Under an amplifier's circuit board, soldered mains joints stand 1.4 mm proud. This part keeps loose wires and fingers off them.

- Datum: x from the board's middle, y back from the front plate, z = 0 on the board's underside.
- Live joints lie within x 15 to 37 for y 13 to 68, and x −5 to 37 for y 68 to 114.
- The board has Ø3.6 holes at (9.7, 20.5), (−10.3, 111) and (46, 111). Tapping screws, 2.9 × 9.5 mm with 5.6 mm heads, come up from below. They need at least 6 mm of grip above the 1.6 mm board.
- Other screw heads, Ø5.6, sit on the board at x 46, y 18, 60 and 103.
- The module slides through a cabinet opening whose edge is 6.6 mm below the board.
- There is no earth. The surrounding air reaches 50 °C. 50,000 are needed a year.

A shallow dish of flame-retardant polycarbonate insulates the joints and comes from a plain two-part mould, since nothing in it is undercut.

It is 3.7 mm deep outside with a 1.2 mm floor. That leaves 2.5 mm inside, so the floor stays 1.1 mm clear of the joints, and the outside stays 2.9 mm clear of the cabinet's opening. The walls are also 1.2 mm, with 3° of draft, and the floor's outer edge is rounded.

The outline is an L round the live area. Its right wall ends at x 42.7, which is 0.5 mm from the neighbouring screw heads.

Three flat ears lie at the rim, against the board, with 3.6 mm clearance holes. They are only 1.2 mm thick, so a 9.5 mm screw still has 9.5 − 1.2 − 1.6 = 6.7 mm of grip above the board. Setting them at the rim also keeps the screw heads within the tray's depth.

CAD program (FreeCAD, mm):

```python
"""Mains tray. Its rim lies on z = 0, against the main board's underside."""

import math

import FreeCAD as App
import Part
from FreeCAD import Vector

SCREW_X = 46
M3_CLEAR = 3.6
MAIN_BACK = 116
BRACKET_W = 6
BRACKET_X = SCREW_X - BRACKET_W / 2  # inner faces of the two brackets that stand on the board's upper side
COVER_T, COVER_DRAFT, COVER_R, COVER_EDGE_R, COVER_PLAY, TRAY_H = 1.2, 3, 3.5, 1.6, 0.3, 3.7
COVER_FRONT, COVER_NECK, COVER_LEFT, COVER_RIGHT = 11, (13, 66.5), -7, BRACKET_X - COVER_PLAY
COVER_PLAN = [(COVER_NECK[0], COVER_FRONT), (COVER_RIGHT, COVER_FRONT), (COVER_RIGHT, MAIN_BACK), (COVER_LEFT, MAIN_BACK),
              (COVER_LEFT, COVER_NECK[1]), COVER_NECK]
EAR_D = 6.2
EAR_REACH = 3.3
EAR_FRONT_Y = 20.5
EAR_REAR_Y = 111
EARS = [(COVER_NECK[0], EAR_FRONT_Y, -1), (COVER_LEFT, EAR_REAR_Y, -1), (COVER_RIGHT, EAR_REAR_Y, 1)]  # x of the wall, y, side
COVER_SCREWS = [(x + side * EAR_REACH, y) for x, y, side in EARS]


def joined_arcs(arcs):
    """A closed wire through arcs of three points each, with straight lines between them."""
    edges = []
    for i, arc in enumerate(arcs):
        edges.append(Part.Arc(*arc).toShape())
        edges.append(Part.LineSegment(arc[2], arcs[(i + 1) % len(arcs)][0]).toShape())
    return Part.Wire(edges)


def cover_outline(z, inset):
    """The rounded plan at height z, moved inwards by inset."""
    points = [Vector(x, y, z) for x, y in COVER_PLAN]
    arcs = []
    for i, corner in enumerate(points):
        back = (points[i - 1] - corner).normalize()
        ahead = (points[(i + 1) % len(points)] - corner).normalize()
        centre = corner + (back + ahead) * COVER_R
        # the inset shrinks the outer corners and widens the one at the neck
        r = COVER_R + inset * back.cross(ahead).z
        arcs.append((centre - ahead * r, centre - (back + ahead) * (r / math.sqrt(2)), centre - back * r))
    return joined_arcs(arcs)


def cover_block(height, inset=0):
    """The outside of the tray, or with an inset the room in it."""
    top = height - inset
    narrowing = top * math.tan(math.radians(COVER_DRAFT))
    block = Part.makeLoft([cover_outline(0, inset), cover_outline(top, inset + narrowing)], True, True)
    top_edges = [e for e in block.Edges if all(v.Z > top - 1e-5 for v in e.Vertexes)]
    return block.makeFillet(COVER_EDGE_R - inset, top_edges)


def ear_outline(x, y, side, z, inset):
    left, right = sorted((x, x + side * EAR_REACH))
    r = EAR_D / 2 - inset
    return joined_arcs([
        (Vector(right, y - r, z), Vector(right + r, y, z), Vector(right, y + r, z)),
        (Vector(left, y + r, z), Vector(left - r, y, z), Vector(left, y - r, z)),
    ])


def cover_ears(height, hole_d):
    narrowing = height * math.tan(math.radians(1))
    ears = []
    for (x, y, side), (screw_x, screw_y) in zip(EARS, COVER_SCREWS):
        ear = Part.makeLoft([ear_outline(x, y, side, 0, 0), ear_outline(x, y, side, height, narrowing)], True, True)
        hole = Part.makeCylinder(hole_d / 2, height + 2, Vector(screw_x, screw_y, -1))
        ears.append(ear.cut(hole))
    return ears


result = (
    cover_block(TRAY_H)
    .multiFuse(cover_ears(COVER_T, M3_CLEAR))
    .cut(cover_block(TRAY_H, COVER_T))
    .removeSplitter()
    .mirror(Vector(0, 0, 0), Vector(0, 0, 1))
)
Part.show(result)
```
